Service buttons on a delivery robot hide under the rounded shoulder of its cabinet, and this lid covers them. Staff open it by hand, without tools.

- The shoulder's outside is a round of 54 mm radius, between a vertical side and a roof that falls outward by 3 degrees. The lid must lie flush with it.
- The opening is 188 mm long. It starts 3 mm below the round's axis and ends 14 mm up the roof from the end of the round. Its lower corners have a radius of 24, seen square to the side, and its upper corners one of 19, seen at 45 degrees.
- Two holding points lie under the lid at 45 degrees, 72 mm ahead of its middle and 35 mm behind it. Each is a rib 12 mm wide, on which the lid rests, with a magnet of 6 x 3 mm that grips another one bonded inside the lid.
- Pressing the lid's rear end with about 25 N must tip out its front.
- Painted to match the cabinet; 600 a year, half for the left shoulder and half for the right, where the lid covers a key release.

The surface curves in one direction only, so a flat blank of 3 mm ABS can be bent hot over a form and painted. That needs a simple form and no mould.

The lid follows the 54 mm round through 87 degrees, with a 2 mm straight at the side and 13 mm on the roof. It is 186 mm long with 23 mm corner radii, which leaves a gap of about 1 mm around it, growing to 2.2 mm at the upper corners.

No handle or finger hole breaks the surface. A magnet bonded inside the lid at each holding point keeps it shut. The sheet is the same for both shoulders, but the magnets' places are mirrored. The rear end reaches 52 mm past the edge of the rear rib, and that overhang is the lever: press it, and the lid rocks on the edge and lifts its front. The front magnet is 113 mm from that edge and the rear one 6 mm, so 25 N opens the lid if each pair lets go at 25 x 52 / (113 + 6) = 11 N, about what neodymium magnets of this size hold face to face. The bend stiffens the sheet along its length, so it needs no ribs of its own.

CAD program (CadQuery, mm):

```python
"""Hatch."""

import math
import cadquery as cq

SKIN = 3
DRAFT = 3
SHOULDER_R = 54
HATCH_L = 186
HATCH_R = 23
HATCH_BELOW = 2
HATCH_BEYOND = 13


def polar(radius, angle, centre=(0, 0)):
    return centre[0] + radius * math.cos(math.radians(angle)), centre[1] + radius * math.sin(math.radians(angle))


def shoulder_section(inset, thickness, below, beyond):
    """A band that follows the shoulder's round, drawn about the round's axis, with a straight at each end."""
    outer = SHOULDER_R - inset
    inner = outer - thickness
    outer_end, inner_end = polar(outer, 90 + DRAFT), polar(inner, 90 + DRAFT)
    return (
        cq.Workplane("YZ")
        .moveTo(-outer, -below)
        .lineTo(-outer, 0)
        .threePointArc(polar(outer, 135), outer_end)
        .lineTo(*polar(beyond, DRAFT, outer_end))
        .lineTo(*polar(beyond, DRAFT, inner_end))
        .lineTo(*inner_end)
        .threePointArc(polar(inner, 135), (-inner, 0))
        .lineTo(-inner, -below)
        .close()
    )


x, r, below, beyond = HATCH_L / 2, HATCH_R, HATCH_BELOW, HATCH_BEYOND

front = (
    cq.Workplane("XY")
    .box(2 * x, 200, 100 + below, centered=(True, True, False))
    .translate((0, 0, -below))
    .edges("|Y and <Z")
    .fillet(r)
)
top = (
    cq.Workplane("XY")
    .box(2 * x, 100 + beyond, 200)
    .translate((0, (beyond - 100) / 2, 0))
    .edges("|Z and >Y")
    .fillet(r)
    .rotate((0, 0, 0), (1, 0, 0), DRAFT)
)

result = (
    shoulder_section(0, SKIN, below + 1, beyond + 1)
    .extrude(x + 1, both=True)
    .intersect(front)
    .intersect(top)
)
```
